The side cover over a stair climber's track is 1.5 mm aluminium sheet. Its front end gets pushed against door frames, so it needs reinforcing on the outside. Measure from the cover's front lower corner, back and up.

- The cover's flat face runs up to 106 mm, and its upper front corner has a 10 mm radius. A lip stands out along the lower edge; its underside is 3 mm below the corner measured from, which is where the flat face ends.
- Behind the cover a beam supports it up to 33 mm; above that it stands free.
- A screw with a 5 mm thread passes through cover and reinforcement at 57 mm back, 21 mm up.
- A rubbing rib, 12 mm high and centred 21 mm up, starts 137 mm back and carries on rearward.
- Load: 200 N pressed inward along the top edge of the front end.
- Two per machine, 300 a year, joined to the cover permanently.

The free edge is what bends. With 200 N at the top, 73 mm above the beam, the moment is 14,600 N·mm. A single 1.5 mm sheet over this width has a section modulus of 49.5 mm³ and would see 295 MPa, beyond the roughly 190 MPa of 5052-H32. A second sheet of the same thickness halves that to 147 MPa, even if the two only share the load.

So the part is a flat 132 × 96 mm plate, 1.5 mm thick, in the cover's own alloy so that the two weld together. It is cut by laser and needs no bend.

It stops 3 mm short of the cover's front and top edges and 7 mm above the lower corner, which leaves a ledge for the weld. Weld it along its top and lower edges only. Beside a weld the alloy softens to about 65 MPa, too little for the 147 MPa at the beam's upper edge, so no weld may cross that line. The lower weld lies 26 mm below it, backed by the beam; 25 mm below the top weld the stress is only 57 MPa. Its rear edge ends 2 mm before the rib. The corners are rounded 4 mm, and 8 mm at the upper front. One 5.5 mm hole clears the screw.

CAD program (CadQuery, mm):

```python
"""Cover plate.

x runs back and z up from the machine's origin; the cover's front lower corner, from which the brief measures,
is at x = 153, z = 29. The plate's mid-thickness is at y = 0. The knee is the roller where the track begins to rise.
"""

import cadquery as cq

CLEAR = {3: 3.4, 4: 4.5, 5: 5.5, 6: 6.6, 8: 9, 10: 11, 12: 13}  # clearance holes, ISO 273

DRIVE = (86, 82)  # drive axle, x and z
WHEEL_R = 60.5
COG_R = 5.5
ROLLER_R = 28
KNEE = (1020, DRIVE[1] - WHEEL_R + COG_R + ROLLER_R)

BEAM_H = 30
BEAM_X = (155, 985)
GUIDE_T = 8
BEAM_UP = -ROLLER_R + GUIDE_T + BEAM_H / 2  # beam's middle, from the knee
BEAM_COVER_SCREWS = (-360, -120, 120, 360)
COVER_T = 1.5
COVER_FRONT = 153
COVER_TOP = 135
COVER_SEAM = 288
COVER_PLATE_LOW = 36

plate = (
    cq.Workplane("XZ")
    .moveTo((COVER_FRONT + 3 + COVER_SEAM) / 2, (COVER_PLATE_LOW + COVER_TOP - 3) / 2)
    .rect(COVER_SEAM - COVER_FRONT - 3, COVER_TOP - 3 - COVER_PLATE_LOW)
    .moveTo(sum(BEAM_X) / 2 + BEAM_COVER_SCREWS[0], KNEE[1] + BEAM_UP)
    .circle(CLEAR[5] / 2)
    .extrude(COVER_T / 2, both=True)
    .edges("|Y and (<Z or >X)")
    .fillet(4)
    .edges("|Y and >Z and <X")
    .fillet(8)
)

result = plate
```
